On a robot palm, touch is read where crosswise electrodes pass over upright ones, with a pressure-sensitive sheet between. This is the crosswise electrode beside the thumb's opening. Ten a year.

Measure x from the palm's middle. The upright electrodes to be crossed are 3 mm wide and centred at x −27.75, −22.25 and −2.75. The sheet ends at x −33 on the left; on the right it is cut away from x −0.75. The electrode lies dry on the sheet, and a soft cover is glued to its outer face. Its underside is 1 mm above the palm's hard face, and 0.5 mm is free for its thickness. The next such electrode is 12 mm away.

The wire's crimp terminal sits inside the palm wall, with its mouth flush with the hard face at x −33.75. It takes a flat conductor 1.6 mm wide and 0.5 mm thick, 4 mm deep. The skin gives under a fingertip thousands of times.

A metal foil would crease and crack as the skin gives, so the row is silver-plated knit, 0.5 mm thick, with adhesive on the cover's side only. The sensing face stays dry.

It runs from x −33 to −1. The third upright electrode ends at −1.25, so all three crossings are full, and the row still stops 0.25 mm before the sheet's cut-away edge. At 4 mm wide, each crossing is 3 x 4 = 12 mm², and 8 mm stays free to the next row.

The connection is part of the same piece. At the left end the row narrows to a tail 1.6 mm wide, which turns round the sheet's edge with an inner radius of 0.5 mm and goes straight into the palm. After the bend it is 4.5 mm long: 0.5 mm to reach the hard face and 4 mm inside the terminal. So there is no joint in the moving skin. The flat shape is laser-cut, and the tail is bent when the skin is laid.

The part in FreeCAD (millimetres):

```python
"""Short row."""

import math

import FreeCAD as App
import Part
from FreeCAD import Vector

SKIN_T = 0.5
SHEET_X = (-33, 35)
ROW_W = 4
ROW_ENDS = (-1, 31)
TAIL_W = 1.6
TAIL_IN = 4
ROW_TAIL_X = SHEET_X[0] - 1.5 * SKIN_T  # the rows' tails turn through the palm's front wall

ROW_TAIL_L = SKIN_T + TAIL_IN  # beyond its bend
end = ROW_ENDS[0]


def point(x, z):
    return Vector(x, -TAIL_W / 2, z)


def bend(r):
    """Quarter arc about the bend's axis, from the row to the tail."""
    x, z = SHEET_X[0], -SKIN_T
    d = r * math.sqrt(0.5)
    return Part.Arc(point(x, z + r), point(x - d, z + d), point(x - r, z)).toShape()


row = Part.makeBox(end - SHEET_X[0], ROW_W, SKIN_T, Vector(SHEET_X[0], -ROW_W / 2, 0))

x_out = ROW_TAIL_X - SKIN_T / 2
x_in = ROW_TAIL_X + SKIN_T / 2
z_tip = -SKIN_T - ROW_TAIL_L
tail_sides = Part.makePolygon([
    point(x_out, -SKIN_T),
    point(x_out, z_tip),
    point(x_in, z_tip),
    point(x_in, -SKIN_T),
])
root = Part.makeLine(point(SHEET_X[0], 0), point(SHEET_X[0], SKIN_T))
profile = Part.Wire([bend(2 * SKIN_T)] + tail_sides.Edges + [bend(SKIN_T), root])
tail = Part.Face(profile).extrude(Vector(0, TAIL_W, 0))

electrode = row.fuse(tail).removeSplitter()

result = electrode
Part.show(result)
```
